A control link must twist a helicopter blade through an arm on its grip. With x outward along the blade from the mast axis and y towards the leading edge, the grip offers a flat seat at y = 25.5 mm in a slot 12.05 mm wide, 1.5 mm deep in the middle and 0.8 mm at its walls, since the grip is 54 mm round, with M4 threads at x = 52 and 64 mm; the link's ball, 12 mm wide and held by an M5 screw along x, is centred at x = 0, y = 65 mm. The link pushes and pulls parallel to the mast with up to 154 N, once a turn at 950 rpm. The hub fills x below 24 mm up to y = 30 mm, and a 16 mm pin on the y axis reaches y = 45 mm; 48 arms are needed a year.

The arm has to start beside the grip, pass round hub and pin, and come back in to x = 0. That is a flat dog-leg, so I mill it from 15 mm plate, with both faces taken down to 12 mm: plate as rolled varies by tenths, and the slot leaves only 0.05 mm. The load reverses about 16 times a second, which calls for 7075-T6.

The 12 mm thickness fits the grip's slot. The slot's walls take the twist, and two M4 screws through an 8 mm foot hold it down. The walls are only 0.8 mm high, but the foot presses on them with about 46 MPa at its ends, which is little for 7075-T6. The tip ends at x = 6 mm, flush with the ball's side, and gives its M5 thread 14 mm of length.

The arm is narrowest where it meets the foot, about 11.3 mm wide before its fillet. The ball lies 51 mm from it, so the bending stress is 154 × 51 / (11.3 × 12² / 6) = 29 MPa. The foot is only 8 mm high and fares worse. Where the fillet ends, at x = 44.5 mm, it is bent with 154 × 44.5 / (8 × 12² / 6) = 36 MPa, and the torque of 154 × 35.5 = 5470 N mm adds about 26 MPa of shear: together √(36² + 3 × 26²) = 58 MPa. No aluminium lasts endlessly, but 7075-T6 bears about 160 MPa for 5 × 10⁸ reversals, which is about 8800 hours here. Inside corners have a 3.5 mm radius for the cutter and against cracks.

The model, in FreeCAD:

```python
"""Pitch horn. Reaches in from the leading side of the grip to the link's ball on the y axis."""

import math

import FreeCAD as App
import Part
from FreeCAD import Vector

X, Y, Z = Vector(1, 0, 0), Vector(0, 1, 0), Vector(0, 0, 1)
CLEAR = {3: 3.4, 4: 4.5, 5: 5.5, 6: 6.6, 8: 9, 10: 11}
ROD_ENDS = {5: dict(ball=12, width=12, neck=7.4, head=18, thick=5.6, shank=9, length=27, thread=13),
            3: dict(ball=7, width=8, neck=4.6, head=10, thick=3.4, shank=5.5, length=15, thread=8)}
LINK_R = 65
HORN_SEAT = 25.5
HORN_FOOT = 8
HORN_BOLTS = (52, 64)
PITCH_HORN_T = 12


def holes(shape, points, d, depth, along=-Z):
    """Holes from these points."""
    return shape.cut([Part.makeCylinder(d / 2, depth, Vector(*point), along) for point in points])


def blend(shape, points, inside, outside):
    """Rounds the inside corners of a counterclockwise outline for the cutter, and its outside ones."""
    for radius, convex in ((inside, False), (outside, True)):
        chosen = []
        for i, (x, y) in enumerate(points):
            before, after = points[i - 1], points[(i + 1) % len(points)]
            turn = (x - before[0]) * (after[1] - y) - (y - before[1]) * (after[0] - x)
            if (turn > 0) == convex:
                chosen += [e for e in shape.Edges
                           if math.hypot(e.CenterOfMass.x - x, e.CenterOfMass.y - y) < 1e-4]
        shape = shape.makeFillet(radius, chosen)
    return shape


BALL_HALF = ROD_ENDS[5]["width"] / 2

foot = HORN_SEAT + HORN_FOOT
plan = [(HORN_BOLTS[1] + 7, HORN_SEAT), (HORN_BOLTS[1] + 7, foot), (41, foot), (41, 42), (20, LINK_R - 2),
        (20, LINK_R + 7), (BALL_HALF, LINK_R + 7), (BALL_HALF, LINK_R - 8), (33, HORN_SEAT)]
wire = Part.makePolygon([Vector(x, y, -PITCH_HORN_T / 2) for x, y in plan + plan[:1]])
part = Part.Face(wire).extrude(Z * PITCH_HORN_T)
part = blend(part, plan, 3.5, 1.5)
part = holes(part, [(r, foot, 0) for r in HORN_BOLTS], CLEAR[4], HORN_FOOT, -Y)
part = holes(part, [(BALL_HALF, LINK_R, 0)], 5, 18, X)

result = part
Part.show(result)
```
